This piece ties both arm joints of a reception robot to its spine. Heights z are from the floor, and y runs rearward from the shoulder axis, which lies at z = 1,200.

- Spine: 40 mm square tube, rear face at y = 45, M6 bolts at z = 1,066 and 1,125.
- Joints: bearing housings on two upright faces 240 mm apart, each with a 36 mm spigot and two M4 and two M5 screws on a 47 mm circle. The M5 heads are the arm's end stops; their line is tilted 32°, front end up.
- Motors: 42 mm in diameter, 60.8 below each joint, sliding ±1 mm to tension a belt, each fixed by four M4 screws through a plate outside the wall; they come out sideways.
- Front channel: 234 mm wide, z = 1,080 to 1,240, to be joined permanently.
- Controller board: 150 x 90, behind the belly, centred at z = 993. Leads run from it to the motors.
- Held by M3 screws, with x from the middle to the robot's left: a cover over each joint (y = ±30, z = 1,222 and y = ±34, z = 1,180), a home sensor 33 below each joint, the back shell (x = ±100, z = 1,190 and x = ±72, z = 1,052), an amplifier behind (x = 37, z = 1,060 and 1,124) and a USB hub in front (x = -53, z = 949 and 1,071).
- Chest screen: its four M4 screws, at x = ±71, z = 1,096 and 1,185, are driven from behind, through this piece.

Each joint gives up to 8 N m. Visitors push with 75 N at shoulder height. 60 a year.

A 75 N push at the shoulder puts 75 x 134 / 59 = 170 N on the upper bolt. That is modest, so stiffness and good threads decide. I take 3 mm S235: it folds and welds, and an M4 thread gets four turns in it.

One laser-cut blank makes the whole piece. Its web lies flat on the spine's rear face, and two sides fold forward to give the joint faces, 240 mm apart. The front channel fits between them and is welded in, which closes the open section to a box.

Each motor has a 43 x 45 mm slot, so it slides for belt tension and passes out sideways. The web runs on downward as a tail 170 mm wide, to z = 942, and carries the controller. A 170 x 70 window lets the motors' leads through. Threads are tapped in a jig, and zinc plating waits until the welding is done.

CAD program (FreeCAD, mm):

```python
"""Shoulder frame."""

import math
import FreeCAD as App
import Part
from FreeCAD import Vector

SHOULDER_Z = 1200
SCREEN_POSTS = [(s * 71, z) for z in (1096, 1185) for s in (1, -1)]
UPPER_RIB = (100, 1190)
LOWER_RIB = (72, 1052)
SHEET_T = 3
COLUMN = 40
COLUMN_Y = 25
COLUMN_BACK = COLUMN_Y + COLUMN / 2
FRAME_BOLTS = (1066, 1125)
LUG = 5
FRAME_X, FRAME_TOP, FRAME_FOOT, FRAME_TAIL = 120, 1240, 942, 85
FRAME_FLOOR, FRAME_FRONT = 1080, -71
FRAME_WINDOW, FRAME_WINDOW_Z = (170, 70), 1177
MOTION_PITCH = (140, 80)
MOTION_Z = 993
AMPLIFIER = (34, 54, 16)
AMPLIFIER_AT = (-37, 1092)
USB_HUB = (30, 112, 56)
USB_HUB_AT = (-53, 1010)
COWL_POSTS = [(s * x, y) for x, y in ((30, 22), (34, -20)) for s in (1, -1)]  # the lower pair stands wider, clear of the belt's free runs
HOUSING_PILOT = 36
HOUSING_PCD = 47
STOP_SCREWS, HOUSING_SCREWS = [(s * HOUSING_PCD / 2, 0) for s in (1, -1)], [(0, s * HOUSING_PCD / 2) for s in (1, -1)]
BELT_CENTRES = 60.8
MOTOR_D = 42
MOTOR_WINDOW = MOTOR_D + 1
TENSION = 2
TENSION_SCREWS = [(s * 27.5, y) for y in (-1, 13) for s in (1, -1)]
STOP_TURNS = (-32, 32)
HOME_SCREW_R = 33
CLEAR = {3: 3.4, 4: 4.5, 5: 5.5, 6: 6.6, 8: 9}
STANDOFF_D = 4.2
UP = Vector(0, 0, 1)
RIGHT = Vector(-1, 0, 0)
REAR = Vector(0, 1, 0)


def grid(across, along, x=0, y=0):
    return [(x + s * across / 2, y + k * along / 2) for k in (1, -1) for s in (1, -1)]


def both_sides(corners):
    return [*corners, *((-c[0], *c[1:]) for c in corners[::-1])]


def outline(*corners):
    """A face through corners (x, y), or (x, y, radius) where they are rounded."""
    points = [Vector(c[0], c[1], 0) for c in corners]
    ends, arcs, edges = [], [], []
    for k, (p, corner) in enumerate(zip(points, corners)):
        a = (points[k - 1] - p).normalize()
        b = (points[(k + 1) % len(points)] - p).normalize()
        radius, half = corner[2] if len(corner) > 2 else 0, a.getAngle(b) / 2
        reach = radius / math.tan(half)
        ends.append((p + a * reach, p + b * reach))
        middle = p + (a + b).normalize() * (radius / math.sin(half) - radius)
        arcs.append(Part.Arc(ends[-1][0], middle, ends[-1][1]).toShape() if radius else None)
    for k, arc in enumerate(arcs):
        edges.append(Part.LineSegment(ends[k - 1][1], ends[k][0]).toShape())
        if arc:
            edges.append(arc)
    return Part.Face(Part.Wire(edges))


def lugs(size, x=0, y=0):
    """The two screw places of a bought module."""
    reach = size[1] / 2 + LUG
    return [(x, y + s * reach) for s in (1, -1)]


def opening(plane, face):
    """A cutter through the sheet behind a plane, 1 mm over on each side."""
    cutter = face.translated(Vector(0, 0, 1)).extrude(Vector(0, 0, -SHEET_T - 2))
    return cutter.transformed(plane.toMatrix())


def drills(plane, places, d):
    """Round cutters through the sheet behind a plane, 1 mm over on each side."""
    return [
        Part.makeCylinder(d / 2, SHEET_T + 2, Vector(x, y, -SHEET_T - 1)).transformed(plane.toMatrix())
        for x, y in places
    ]


AMPLIFIER_SCREWS, USB_HUB_SCREWS = lugs(AMPLIFIER, *AMPLIFIER_AT), lugs(USB_HUB, *USB_HUB_AT)
WEB_PLANE = App.Placement(Vector(0, COLUMN_BACK + SHEET_T, 0), App.Rotation(RIGHT, UP, REAR, "ZXY"))
TAIL_PLANE = App.Placement(Vector(0, COLUMN_BACK, 0), App.Rotation(Vector(1, 0, 0), 90))
SHOULDER_PLANES = [
    App.Placement(Vector(s * FRAME_X, 0, SHOULDER_Z), App.Rotation(Vector(0, s, 0), UP, Vector(s, 0, 0), "ZXY"))
    for s in (1, -1)
]
HOUSING_PLANES = [plane * App.Placement(Vector(0, 0, 0), App.Rotation(UP, turn)) for plane, turn in zip(SHOULDER_PLANES, STOP_TURNS)]
MOTOR_PLANES = [plane * App.Placement(Vector(0, -BELT_CENTRES, 0), App.Rotation()) for plane in SHOULDER_PLANES]


def drive_seat(k):
    """The openings of a belt drive in its wall. The motor comes out through its window, with plate and pulley on."""
    room = drills(HOUSING_PLANES[k], [(0, 0)], HOUSING_PILOT + 0.3)
    for places, d in ((STOP_SCREWS, 5), (HOUSING_SCREWS, 4)):
        room += drills(HOUSING_PLANES[k], places, CLEAR[d])
    room += drills(SHOULDER_PLANES[k], [(0, -HOME_SCREW_R)], 3)
    r, h = MOTOR_WINDOW / 2, TENSION / 2
    slot = Part.Wire([
        Part.Arc(Vector(r, h, 0), Vector(0, h + r, 0), Vector(-r, h, 0)).toShape(),
        Part.LineSegment(Vector(-r, h, 0), Vector(-r, -h, 0)).toShape(),
        Part.Arc(Vector(-r, -h, 0), Vector(0, -h - r, 0), Vector(r, -h, 0)).toShape(),
        Part.LineSegment(Vector(r, -h, 0), Vector(r, h, 0)).toShape(),
    ])
    room.append(opening(MOTOR_PLANES[k], Part.Face(slot)))
    room += drills(MOTOR_PLANES[k], TENSION_SCREWS, 4)
    return room


t = SHEET_T

# each bend's inner radius is one thickness
outside = both_sides(((FRAME_X, FRAME_FRONT), (FRAME_X, COLUMN_BACK + t, 2 * t)))
inside = both_sides(((FRAME_X - t, FRAME_FRONT), (FRAME_X - t, COLUMN_BACK, t)))
frame = outline(*outside, *inside[::-1]).translated(Vector(0, 0, FRAME_FLOOR)).extrude(Vector(0, 0, FRAME_TOP - FRAME_FLOOR))

# front corners of the two side walls
corners = [e for e in frame.Edges if abs(e.CenterOfMass.y - FRAME_FRONT) < 0.01 and e.Length < 2 * t]
frame = frame.makeFillet(2 * t, corners)

tail = outline(*both_sides(((FRAME_TAIL + 12, FRAME_FLOOR + 1), (FRAME_TAIL + 12, FRAME_FLOOR), (FRAME_TAIL, FRAME_FLOOR, 10), (FRAME_TAIL, FRAME_FOOT, 8))))
tail = tail.translated(Vector(0, 0, -t)).extrude(Vector(0, 0, t)).transformed(WEB_PLANE.toMatrix())
frame = frame.fuse(tail).removeSplitter()

cutters = drive_seat(0) + drive_seat(1)
for plane in SHOULDER_PLANES:
    cutters += drills(plane, COWL_POSTS, 3)
cutters += drills(TAIL_PLANE, USB_HUB_SCREWS, 3)

width, height = FRAME_WINDOW
window = outline(*both_sides(((width / 2, FRAME_WINDOW_Z + height / 2, 12), (width / 2, FRAME_WINDOW_Z - height / 2, 12))))
cutters.append(opening(WEB_PLANE, window))
holes = (
    ([(0, z) for z in FRAME_BOLTS], CLEAR[6]),
    (SCREEN_POSTS[:2], 14),
    (both_sides((UPPER_RIB, LOWER_RIB)) + AMPLIFIER_SCREWS, 3),
    (grid(*MOTION_PITCH, 0, MOTION_Z), STANDOFF_D),
)
for places, d in holes:
    cutters += drills(WEB_PLANE, places, d)

result = frame.cut(cutters)
Part.show(result)
```
